The inner stage of a lifting mast hangs on two chains. A crosspiece between its two rails must take their pull.

x = 0 on the centreline and positive to the left, y = 0 on the rails' rear plane and positive forward, z = 0 on the crosspiece's lower edge and positive up.
- The steel rails' flanges end at x = ±172 and are 23 mm thick.
- Each chain pulls up with 9.5 kN at x = ±144, y = -20. It ends in a steel block 56 wide, 44 high and 40 mm deep, whose front is at y = 4 and middle at z = 47. Each block has four 11 mm holes, 36 × 22 mm apart, for M10 screws that reach 15 mm beyond its front.
- Hose clamps need M5 threads at z = 10: x = 47.4 and 119.4 from behind, x = -33 and 23 from the front.
- Cylinders stand in front, from y = 33.
- The carriage that rides in this stage passes in front too. Its rollers run on the flanges' front faces, ground down to y = 22.6, and reach inward to x = ±167; its side plates pass from y = 29.
- Indoor use; 12 a year.

At twelve a year this is a piece of S355 flat bar, 344 × 80 × 20 mm, sawn and welded between the flanges. Its rear face is flush with the rails, and its front stays 13 mm from the cylinders, 9 mm from the carriage's side plates and 2.6 mm from its rollers.

The screws shouldn't carry the chains' pull in shear. A seat 4 mm deep and 44.2 mm high is milled across the rear face, and each block bears up against its top ledge: 9,500 / (56 × 4) = 42 MPa. An 11 mm high strip remains above the ledge.

The blocks' eight M10 threads go through the remaining 16 mm. Four M5 threads take the hose clamps. The seat is milled before welding; the threads are drilled and tapped after it, so that welding can't shift them.

Bending is slight, because each chain pulls only 28 mm from its weld: 6 × 9,500 × 28 / (16 × 80²) = 16 MPa. The pull also acts 32 mm behind the middle of the remaining 16 mm and twists the bar: 9,500 × 32 / (0.29 × 80 × 16²) = 51 MPa, still low for S355.

Square ends would leave no room for a proper weld: a fillet on the front would stand in the rollers' way, the rear is flush, the blocks fill the seat right up to the flanges, and fillets above and below would be only 20 mm long, where one that carries load needs 30 mm. So the front edge of each end has a bevel 5 mm deep and 4 mm wide, to be welded full and dressed flush. At 45° it would touch the M10 threads, which come within 5 mm of the end. The twist puts 6 × 9,500 × 37.5 / (5 × 80²) = 67 MPa of shear on this weld, the pull itself 24 MPa and the bending 50 MPa; together they amount to 133 MPa, which S355 bears.

The part in OpenSCAD (millimetres):

```openscad
// Anchor tie. Its rear face, with the anchor blocks' seat, lies at z = 0; here z points forward, and y up from the lower edge.

$fn = 96;
eps = 0.01;

SIDE_PLAY = 0.3;
CLAMP_W = 20;
INNER_X = 201;
RAIL_WEB = 10;
TRACK = 19;
INNER_TIP = INNER_X - RAIL_WEB - TRACK;
INNER_TIE_Z = 590;
INNER_TIE_H = 80;
CHAIN_X = 144;
SHEAVE_W = 30;
SHEAVE_CHEEK_T = 10;
// SAE 100R18 hose, 210 bar: DN6 bends to R45 and DN8 to R50
HOSE_D = 12;
WIDE_HOSE_D = 15;
MAST_CABLE_D = 10;
HOSE_PITCH = 16;
MAST_LINES = [MAST_CABLE_D, HOSE_D, HOSE_D, WIDE_HOSE_D];  // from the right; the last one ends at the free-lift cylinders
HOSE_SHEAVE_W = 70;
FRONT_CLAMP_X = -5;
SHEAVE_SPAN = SHEAVE_W + 2 * SIDE_PLAY + 2 * SHEAVE_CHEEK_T;
HOSE_X = CHAIN_X - SHEAVE_SPAN / 2 - SIDE_PLAY - HOSE_SHEAVE_W / 2;
ANCHOR_BLOCK = [56, 40, 44];
ANCHOR_BLOCK_PITCH = [36, 22];
ANCHOR_BLOCK_Z = 637;
ANCHOR_TIE_T = 20;
ANCHOR_SEAT = [44.2, 4];  // the blocks are let into the tie, and bear up against their seat's ledge
ANCHOR_TIE_BEVEL = [4, 5];  // width and depth, for the weld at each end's front edge; clears the M10 threads by 1
SIDES = [1, -1];  // left, right

FRONT_LINES = [for (i = [2:-1:0]) MAST_LINES[i]];

seat = ANCHOR_BLOCK_Z - INNER_TIE_Z;

// The corners of a rectangle.
function grid_of(pitch, middle = [0, 0]) =
    [for (i = SIDES, j = SIDES) middle + [i * pitch[0], j * pitch[1]] / 2];

// The ends of a line.
function clamp_screws(lines, middle = [0, 0]) =
    [for (i = SIDES) middle + [i * (HOSE_PITCH * len(lines) + 8) / 2, 0]];

module holes(diameter, spots) {
    for (p = spots)
        translate([p[0], p[1], -eps])
            cylinder(d = diameter, h = ANCHOR_TIE_T + 2 * eps);
}

// The tie's section, seen from below, with the weld bevels at its front edges.
module profile() {
    width = ANCHOR_TIE_BEVEL[0];
    depth = ANCHOR_TIE_BEVEL[1];
    polygon([
        [-INNER_TIP, 0],
        [INNER_TIP, 0],
        [INNER_TIP, ANCHOR_TIE_T - depth],
        [INNER_TIP - width, ANCHOR_TIE_T],
        [-INNER_TIP + width, ANCHOR_TIE_T],
        [-INNER_TIP, ANCHOR_TIE_T - depth]
    ]);
}

difference() {
    translate([0, INNER_TIE_H, 0])
        rotate([90, 0, 0])
            linear_extrude(INNER_TIE_H)
                profile();

    for (side = SIDES)
        holes(10, grid_of(ANCHOR_BLOCK_PITCH, [side * CHAIN_X, seat]));
    holes(5, clamp_screws(MAST_LINES, [HOSE_X, CLAMP_W / 2]));
    holes(5, clamp_screws(FRONT_LINES, [FRONT_CLAMP_X, CLAMP_W / 2]));

    // anchor blocks' seat
    translate([-INNER_TIP - eps, seat + ANCHOR_BLOCK[2] / 2 - ANCHOR_SEAT[0], -eps])
        cube([2 * (INNER_TIP + eps), ANCHOR_SEAT[0], ANCHOR_SEAT[1] + eps]);
}
```
